Wanted: the small pulley of a belt drive in a laboratory shaker that runs round the clock, about 6,000 hours a year.

The motor gives 50 W at 2000 rpm. The driven pulley is 170 mm across, and its shaft must reach 400 rpm with some speed in hand. The belt is a ribbed PJ type with four ribs at 2.34 mm pitch, 762 mm long, on shafts 206 mm apart.

Take the underside of the driven pulley as the datum height. The belt's middle runs 7 mm above it, and the belt needs the band from 0 to 14 mm. The motor's mounting plate lies 1 mm below the datum, with screw heads starting 27 mm from the motor's axis. The motor shaft is 8 mm in diameter and ends 24 mm above the datum. Its top 10 mm carry a flat, 3.5 mm from the axis.

The pulley must come off for service. Yearly need: 400.

At 40 mm diameter the pulley gives a ratio of 170 / 40 = 4.25, so the shaft can reach 2000 / 4.25 = 470 rpm. A 34 mm pulley would only just make 400. The 762 mm belt also fits 40 mm at these shaft centres.

The load is light. The motor's torque is 50 / 209 = 0.24 N·m, which is a belt pull of 0.24 / 0.020 = 12 N. Aluminium 6061-T6, turned from bar, is enough, and grooves and bore come from the same lathe work.

Four V-grooves, 2.2 mm deep at 2.34 mm pitch, are centred 7 mm above the underside, in line with the driven pulley. The body is 24 mm high: 14 mm for the belt and 10 mm above it for fixing. There an M5 thread runs from the rim to the 8 mm bore, 19 mm up, which is the middle of the shaft's flat. A set screw on the flat carries the torque, stays clear of the belt and lets the pulley come off.

CAD program (CadQuery, mm):

```python
"""Motor pulley."""

import cadquery as cq

PULLEY_W = 14
PINION_D = 40
PINION_H = 24
RIBS = 4
RIB_PITCH = 2.34
RIB_TOP = 2
RIB_ROOT = 0.4
RIB_DEPTH = 2.2
RIB_Z = [PULLEY_W / 2 + (k - (RIBS - 1) / 2) * RIB_PITCH for k in range(RIBS)]
MOTOR_SHAFT = 8


def ribbed_wheel(d, bore, high):
    outline = [(bore / 2, 0), (d / 2, 0)]
    for z in RIB_Z:
        outline += [
            (d / 2, z - RIB_TOP / 2),
            (d / 2 - RIB_DEPTH, z - RIB_ROOT / 2),
            (d / 2 - RIB_DEPTH, z + RIB_ROOT / 2),
            (d / 2, z + RIB_TOP / 2),
        ]
    outline += [(d / 2, high), (bore / 2, high)]
    return cq.Workplane("XZ").polyline(outline).close().revolve(360, (0, 0), (0, 1))


PINION_SCREW_Z = (PULLEY_W + PINION_H) / 2

screw_hole = cq.Workplane("YZ", origin=(0, 0, PINION_SCREW_Z)).circle(5 / 2).extrude(PINION_D)

pulley = ribbed_wheel(PINION_D, MOTOR_SHAFT, PINION_H).cut(screw_hole)

result = pulley
```
